- Top cover of a pool robot: guards the pump outlet, holds down the lid's latch and shuts a cable slot.
- Datum: the impeller's axis and the top of its guard ring, height 0; y rearward.
- Guard ring: 70 mm bore. Blades end at about −11.
- Shell: domed, supplied as a surface; 76.8 mm hole round the axis; screw bosses with 3.5 mm pilots at x ±61, y −54, height 11.
- Latch: half-moon 68 mm wide, from y −75 to −44, sliding 5 mm rearward. Its flange, 3 mm wider except at the rear, lies at 12 to 14.
- Cable: bush 22 mm across at (102, −5); an 8 mm slot runs from there to the outlet.
- Lid: meets the cover along a curve through (0, −90) and (±100, −59).
- 16 m³/h flows upward. A 12 mm test finger must not reach the blades.
- Sun, pool water; 30,000 a year.

Flow and finger safety pull against each other. The grille has two rings of openings with twelve 2.2 mm spokes. The outer openings are 10.5 mm wide and the inner ones about 9 mm at most, so the finger stays out. About 2,580 mm² remains open, and the water leaves at 1.7 m/s.

A duct runs down to 0.3 mm above the guard ring and centres the cover in the shell's hole. The narrow gap round it lets trapped air out.

A skirt follows the latch's path and ends 0.3 mm above its flange, so the latch slides but cannot lift. Two screws in wells hold the cover. A small box under the roof stands on the shell round the cable slot and closes it to within 1.5 mm of the bush, and a notch clears the bush. The slit left there, about 14 mm², misses the brief: the pump sucks from under the shell, so pool water enters by it and misses the filters. The box and the notch's edge must run on to x 93, with the box cut 0.3 mm clear of the bush's rim, whose top lies at 12.5; the end wall then laps the rim by 2 mm and roofs the slit.

ASA suits the sun. Walls are about 2.8 mm, and the skirts taper so that they draw downward.

The model, in FreeCAD:

```python
"""Outlet cover. x runs across, y to the rear, z up; the origin lies on the impeller's axis, 262 below the top of the guard ring."""

import math
import FreeCAD as App
import Part
from FreeCAD import Vector

WALL = 3
DRAFT = 1
SEAM = 0.4  # gap between covers
SHELL_ROWS = [(-225, 85, 3, 12, 0, 0), (-223, 125, 3, 12, 1, 0), (-221, 163, 3, 14, 4, 0), (-182, 203, 3, 17, 8, 0), (-131, 240, 6, 22, 10, 0), (-68, 271, 11, 27, 11, 0), (0, 280, 19, 32, 13, 0),
              (74, 272, 30, 33, 13, 3), (138, 248, 36, 31, 6, 13), (183, 207, 23, 24, 2, 14), (218, 166, 5, 15, 1, 4), (221, 125, 3, 12, 1, 0), (223, 85, 3, 12, 0, 0)]
SHELL_HALF, SHELL_HUB_Z = 215, 100
CABLE_HOLE = (102, -5)
CABLE_SLOT = 8
HOOD_ROWS = [(-204, 160, -170, 160, 138, 138), (-203, 195, -169, 172, 127, 136), (-202, 225, -167, 182, 117, 135), (-194, 244, -163, 190, 107, 135), (-165, 254, -150, 200, 102, 134), (-125, 269, -118, 222, 99, 131),
             (-75, 286, -72, 245, 96, 127), (-20, 293, -20, 255, 92, 120), (35, 291, 30, 255, 84, 108), (68, 286, 48, 250, 60, 86), (82, 274, 54, 245, 52, 76), (90, 240, 56, 238, 58, 74)]
LID_SEAM = [(-140, -54), (-100, -59), (-55, -80), (0, -90), (55, -80), (100, -59), (140, -54)]
GRILLE_R, GRILLE_SPOKES, GRILLE_Z, DUCT_D = 35, 12, 287.5, 76.6
COVER_SCREW, COVER_SEAT_Z = (61, -54), 273
LATCH_HALF, LATCH_REAR, LATCH_FRONT, LATCH_Z, LATCH_TOP, LATCH_TRAVEL = 34, -45, -75, 274, 295, 5
GUARD_Z1 = 262


def slope(degrees):
    return math.tan(math.radians(degrees))


def pegs(spots, z0, z1, d, draft=DRAFT):
    """Round bosses or holes, d across at z0, narrowing toward z1 by the draft."""
    height = abs(z1 - z0)
    low, high = d / 2, d / 2 - height * slope(draft)
    if z1 < z0:
        low, high = high, low
    solids = []
    for x, y in spots:
        base = Vector(x, y, min(z0, z1))
        if draft:
            solids.append(Part.makeCone(low, high, height, base))
        else:
            solids.append(Part.makeCylinder(d / 2, height, base))
    return solids[0] if len(solids) == 1 else Part.makeCompound(solids)


def block(x0, x1, y0, y1, z0, z1, draft=DRAFT):
    """A rectangular pad, rib or pocket, full size at z0."""
    wires = []
    for z, t in ((z0, 0), (z1, abs(z1 - z0) * slope(draft))):
        corners = [(x0 + t, y0 + t), (x1 - t, y0 + t), (x1 - t, y1 - t), (x0 + t, y1 - t), (x0 + t, y0 + t)]
        wires.append(Part.makePolygon([Vector(x, y, z) for x, y in corners]))
    return Part.makeLoft(wires, True, True)


def curved(points, corners, z):
    """A face under a spline, closed through the corners."""
    points = [Vector(x, y, z) for x, y in points]
    corners = [Vector(x, y, z) for x, y in corners]
    spline = Part.BSplineCurve()
    spline.interpolate(points)
    sides = Part.makePolygon([points[-1]] + corners + [points[0]])
    return Part.Face(Part.Wire([spline.toShape()] + sides.Edges))


def cove(shape, r, where):
    """Rounds the inside corners at that place."""
    return shape.makeFillet(r, [e for e in shape.Edges if where(e.valueAt(e.getParameterByLength(e.Length / 2)))])


def away(p, spots=((0, 0),)):
    """Distance in plan from the nearest of the spots."""
    return min(math.hypot(p.x - x, p.y - y) for x, y in spots)


def both(x, y):
    return [(-x, y), (x, y)]


def fair(points, steps=2):
    """Points on the cubic B-spline that the given points control."""
    p = [points[0] * 2 - points[1], *points, points[-1] * 2 - points[-2]]
    spots = [(k, j / steps) for k in range(len(points) - 1) for j in range(steps)] + [(len(points) - 2, 1)]
    return [(p[k] * (1 - t) ** 3 + p[k + 1] * (3 * t ** 3 - 6 * t * t + 4) + p[k + 2] * (1 + 3 * t * (1 + t - t * t)) + p[k + 3] * t ** 3) * (1 / 6) for k, t in spots]


def lofted(net, inset):
    """The solid under a skin that is lofted through arched sections; inset moves the skin inward, along its normal."""
    grid = list(zip(*(fair(list(column)) for column in zip(*(fair(row) for row in net)))))
    sections = []
    for i, row in enumerate(grid):
        before, after, chord = grid[max(i - 1, 0)], grid[min(i + 1, len(grid) - 1)], row[-1] - row[0]
        square = chord.cross(row[len(row) // 2] - row[0]).normalize()
        points = []
        for j, point in enumerate(row):
            ahead = after[j] - before[j]
            if i in (0, len(grid) - 1):
                ahead = square * square.dot(ahead)
            ahead = ahead * math.copysign(1, ahead.dot(square))
            normal = (row[min(j + 1, len(row) - 1)] - row[max(j - 1, 0)]).cross(ahead).normalize()
            points.append(point + normal * inset)
        arch = Part.BSplineCurve()
        arch.interpolate(Points=points, Parameters=[float(k) for k in range(len(points))])
        sections.append(Part.Wire([arch.toShape(), Part.LineSegment(points[-1], points[0]).toShape()]))
    return Part.makeLoft(sections, True, False, False, 8)


def shell_skin(inset=0):
    net = []
    for y, z, crown, radius, tuck, hollow in SHELL_ROWS:
        way = Vector(0, y, z - SHELL_HUB_Z)
        reach = way.Length
        way.normalize()
        edge = reach - crown
        side = lambda r, less=0: (SHELL_HALF - way.z * r / 65 - (max(way.z * r - 50, 0) / 40) ** 2 - less, r)
        corner = side(edge, tuck)
        top = lambda x, less=0: (x, reach - crown * (x / corner[0]) ** 2 - less)
        flat = corner[0] - radius
        half = [side(30), side((30 + edge - radius) / 2), side(edge - radius, tuck / 8), corner, top(flat, hollow), top(flat * 0.75), top(flat * 0.4)]
        net.append([Vector(x, 0, SHELL_HUB_Z) + way * r for x, r in half + [(0, reach)] + [(-x, r) for x, r in half[::-1]]])
    return lofted(net, inset)


def hood_skin(inset=0):
    net = []
    for y, z, foot_y, foot_z, top, foot in HOOD_ROWS:
        root, rise = Vector(0, foot_y, foot_z), Vector(0, y - foot_y, z - foot_z)
        bend = 1 - 13 / rise.Length
        half = [(foot, 0), (foot + (top - foot) * bend / 2, bend / 2), (foot + (top - foot) * bend, bend * 0.96), (top, 0.96), (top - 14, 0.97), (top * 0.45, 0.995)]
        net.append([root + Vector(x, 0, 0) + rise * t for x, t in half + [(0, 1)] + [(-x, t) for x, t in half[::-1]]])
    return lofted(net, inset)


def hood(part):
    """The lid's (-1) or the outlet cover's (1) share of the grey hood."""
    seam = [(x, y + part * SEAM / 2) for x, y in LID_SEAM]
    share = hood_skin().cut(shell_skin(-SEAM))
    share = share.common(curved(seam, [(140, part * 230), (-140, part * 230)], 150).extrude(Vector(0, 0, 150)))
    return share.cut(hood_skin(WALL - 0.2))


def half_moon(grow, back, z, inset=0):
    """The latch's outline at height z, with all its sides moved in by the inset."""
    half, depth = LATCH_HALF + grow, LATCH_REAR - LATCH_FRONT + grow
    r = (half ** 2 + depth ** 2) / (2 * depth)
    middle = LATCH_FRONT - grow + r
    r -= inset
    x = half - inset
    y = middle - math.sqrt(r ** 2 - x ** 2)
    rear = LATCH_REAR + 1 + back - inset
    arc = Part.Arc(Vector(-x, y, z), Vector(0, middle - r, z), Vector(x, y, z)).toShape()
    sides = Part.makePolygon([Vector(x, y, z), Vector(x, rear, z), Vector(-x, rear, z), Vector(-x, y, z)])
    return Part.Wire([arc] + sides.Edges)


def raise_moon(grow, back, z0, z1, draft):
    """The latch's outline raised from z0 to z1, narrowing by the draft."""
    return Part.makeLoft([half_moon(grow, back, z0), half_moon(grow, back, z1, abs(z1 - z0) * slope(draft))], True, True)


def latch_top(drop=0):
    return App.Placement(Vector(0, LATCH_REAR, LATCH_TOP - drop), App.Rotation(Vector(1, 0, 0), math.degrees(math.atan(0.2))))


cover = hood(1)

# duct down to the impeller guard, skirt that guides the latch
inside = pegs([(0, 0)], 292, GUARD_Z1 + 0.3, DUCT_D, 0.8)
inside = inside.fuse(raise_moon(2.6, LATCH_TRAVEL + 2.5, 292, LATCH_Z + 2.3, 0.6))
inside = inside.fuse(pegs(both(*COVER_SCREW), 292, COVER_SEAT_Z, 14))
inside = inside.common(hood_skin(1.4))
cover = cover.fuse(inside)

# stands on the shell round the cable's slot, and shuts it but for a slit at the bush
x, y = CABLE_HOLE[0] - 12.4, CABLE_HOLE[1]
box = block(GRILLE_R, x, y - CABLE_SLOT / 2 - 2.4, y + CABLE_SLOT / 2 + 2.4, 293, 268, 0.5)
box = box.cut(block(GRILLE_R - 1, x - 2, y - CABLE_SLOT / 2 - 0.5, y + CABLE_SLOT / 2 + 0.5, 267, 294, 0.5))
box = box.common(hood_skin(1.2)).cut(shell_skin(-0.1))
cover = cover.fuse(box)

# the bezel that rises to the latch, and the grille in its dish
bezel = raise_moon(11, LATCH_TRAVEL + 9, -6, 0, 55)
bezel.Placement = latch_top(2) * App.Placement(Vector(0, -LATCH_REAR, 0), App.Rotation())
cover = cover.fuse(bezel.cut(hood_skin(1.4)))
cover = cover.fuse(pegs([(0, 0)], GRILLE_Z - WALL, 291, 2 * GRILLE_R + 4, 0)).removeSplitter()
cover = cover.cut(pegs([(0, 0)], GUARD_Z1, GRILLE_Z - WALL, 2 * GRILLE_R + 1.2, 0.8))
cover = cover.cut(pegs([(0, 0)], GRILLE_Z + 10, GRILLE_Z, 2 * GRILLE_R + 20 * slope(20), 20))

spokes = [Part.makeBox(2 * GRILLE_R, 2.2, WALL, Vector(-GRILLE_R, -1.1, GRILLE_Z - WALL)).rotated(Vector(0, 0, 0), Vector(0, 0, 1), i * 360 / GRILLE_SPOKES)
          for i in range(GRILLE_SPOKES // 2)]
for outer, inner in ((GRILLE_R - 0.5, 24), (21.5, 6.5)):
    grille = pegs([(0, 0)], GRILLE_Z, GRILLE_Z - WALL, 2 * outer, 0).cut(pegs([(0, 0)], GRILLE_Z, GRILLE_Z - WALL, 2 * inner, 0))
    for spoke in spokes:
        grille = grille.cut(spoke)
    cover = cover.cut(grille)

cover = cover.cut(raise_moon(0.7, LATCH_TRAVEL + 0.5, 296, 270, 0.6))
cover = cover.cut(pegs(both(*COVER_SCREW), 292, COVER_SEAT_Z + 2.2, 9.4))
cover = cover.cut(pegs(both(*COVER_SCREW), 280, 270, 4.6, 0))
bush = Part.makeBox(130 - CABLE_HOLE[0] + 12, 25, 36, Vector(CABLE_HOLE[0] - 12, CABLE_HOLE[1] - 12, 260))
bush = bush.makeFillet(10, [e for e in bush.Edges if e.BoundBox.ZLength > 30])
cover = cover.cut(bush)

# radii under the hood: in and round the duct, round the latch's skirt and the screws' wells
cover = cove(cover, 0.7, lambda p: GRILLE_R < away(p) < GRILLE_R + 1 and abs(p.z - GRILLE_Z + WALL) < 0.1)
cover = cove(cover, 1, lambda p: GRILLE_R + 2.5 < away(p) < GRILLE_R + 4.5 and p.y > 10 and GRILLE_Z - 2 < p.z < GRILLE_Z + 1.5)
cover = cove(cover, 1, lambda p: abs(p.x) < 1 and LATCH_FRONT - 4 < p.y < LATCH_FRONT - 1 and LATCH_Z + 4 < p.z < LATCH_Z + 10)
cover = cove(cover, 1, lambda p: 6 < away(p, both(*COVER_SCREW)) < 8 and p.z > COVER_SEAT_Z + 8)

result = cover
Part.show(result)
```
